- The moving member of a robot's waist stop. A dog under the turning part pushes it 12° either way, then it meets an energy-absorbing tube. This gives the waist its full turn.
- It runs in a greased T-slot curved at 270 mm radius. Datum: slot floor, z upward. Undercut 68 mm wide and 16 mm high; mouth 52 mm wide up to z = 48.
- Tubes lie in the slot at 35° either side of the middle, 40 mm across and 120 mm long, square to the radius there. The slide must meet their whole ends.
- The dog's nose is about 55 mm wide along the track, and its lower end passes at z = 58.
- Force: 29 kN at the drive's peak, 60 kN in a crash, at about z = 72.
- It is dropped in through a pocket in the slot's lips. 300 a year.

The dog pushes high and the tube resists at z = 20, so the slide wants to tip. A foot 66 mm wide and 15.8 mm high lies under the slot's lips and holds it down, with 0.2 mm of play in height. The body above it is 51.8 mm wide for the 52 mm mouth.

The ends are cut parallel to the tubes' ends as they meet, not to the slide's own radius. After 12° of travel each lands flat on its tube. That makes the slide about 96 mm long at mid-track.

To be met whole, the tubes must lie 5 mm inside mid-track, at 265 mm radius. The body's flat end runs from 239 to 286 mm, measured along the tube's own radius; there its 3 mm corners begin, and the slot's mouth leaves no room for a wider body. As the base is drawn, each straight tube is centred at 270 mm and reaches 290 mm, so above the foot about an eighth of its wall is not backed. Until the tubes are moved, the slide misses that part of their ends. At 265 mm a tube spans 245 to 285 mm, and the slide meets the whole end. The designer of the base, which holds the slot, is therefore asked to move the tubes and their screw holes 5 mm inward. The tubes still clear the mouth's inner edge, at 244 mm, and the slide's ends suit them unchanged, because the tubes move along the plane of their ends.

A tongue 50 mm wide and 38 mm long rises to z = 86, so it overlaps the dog by 28 mm. In a crash 60 kN acts about 24 mm above its root: 1.44 kN m on 12 cm³ is 120 MPa, well within C45.

Curved flanks at three widths suit milling from one block. Zinc plating keeps it from rusting in the slot.

The part in FreeCAD (millimetres):

```python
"""Stop slide."""

import FreeCAD as App
import Part
from FreeCAD import Vector
from math import acos, asin, atan2, cos, degrees, dist, radians, sin

BASE_H = 200
BASE_SHOULDER = 160
TRACK_R, TRACK_HALF, TRACK_LIP, TRACK_Z, TRACK_UNDERCUT = 270, 34, 8, 112, 16  # the curved T-slot of the waist's trailing stop
SLIDE_PLAY = 0.2
SLIDE_TONGUE = 38
SLIDE_TRAVEL = 12
CRUSH_L = 120
CRUSH_AT = 35


def polar(r, angle, x=0, y=0):
    return x + r * cos(radians(angle)), y + r * sin(radians(angle))


def sector(radius, half, first, last, r):
    """The circles of a strip that curves round the origin. Each end, (angle, offset), is parallel to the radius at that angle, and lies so far anticlockwise of it."""
    def corner(at, end, s):
        return *polar(at, end[0] + degrees(asin((end[1] + s * r) / at))), r

    inner, outer = radius - half, radius + half
    return [corner(outer - r, first, 1), (0, 0, outer), corner(outer - r, last, -1), corner(inner + r, last, -1), (0, 0, -inner), corner(inner + r, first, 1)]


def belt(circles):
    """The arcs (x, y, r, first angle, sweep) of a belt that runs anticlockwise round the circles."""
    ways = [degrees(atan2(b[1] - a[1], b[0] - a[0]) - acos(round((a[2] - b[2]) / dist(a[:2], b[:2]), 12))) for a, b in zip(circles, [*circles[1:], circles[0]])]
    return [(x, y, r, come, (go - come) % 360 if r > 0 else -((come - go) % 360)) for (x, y, r), come, go in zip(circles, [ways[-1], *ways], ways)]


def outline(circles):
    """The face within such a belt."""
    arcs, edges = belt(circles), []
    for (x, y, r, come, sweep), (u, v, s, go, _) in zip(arcs, [*arcs[1:], arcs[0]]):
        start, middle, end = [Vector(*polar(r, come + sweep * k / 2, x, y), 0) for k in range(3)]
        edges.append(Part.Arc(start, middle, end).toShape())
        following = Vector(*polar(s, go, u, v), 0)
        if end.distanceToPoint(following) > 0.001:
            edges.append(Part.LineSegment(end, following).toShape())
    return Part.Face(Part.Wire(edges))


SLIDE_ENDS = [(s * (CRUSH_AT - SLIDE_TRAVEL), -s * CRUSH_L / 2) for s in (-1, 1)]
SLIDE_TIERS = [(sector(TRACK_R, TRACK_HALF - 1, *SLIDE_ENDS, 3), TRACK_UNDERCUT - SLIDE_PLAY),
               (sector(TRACK_R, TRACK_HALF - TRACK_LIP - SLIDE_PLAY / 2, *SLIDE_ENDS, 3), BASE_SHOULDER - TRACK_Z),
               (sector(TRACK_R, TRACK_HALF - TRACK_LIP - 1, (0, -SLIDE_TONGUE / 2), (0, SLIDE_TONGUE / 2), 3), BASE_H - 2 - TRACK_Z)]

tiers = [outline(tier).extrude(Vector(0, 0, height)) for tier, height in SLIDE_TIERS]
slide = tiers[0].multiFuse(tiers[1:]).removeSplitter()
slide.translate(Vector(-TRACK_R, 0, 0))

result = slide
Part.show(result)
```
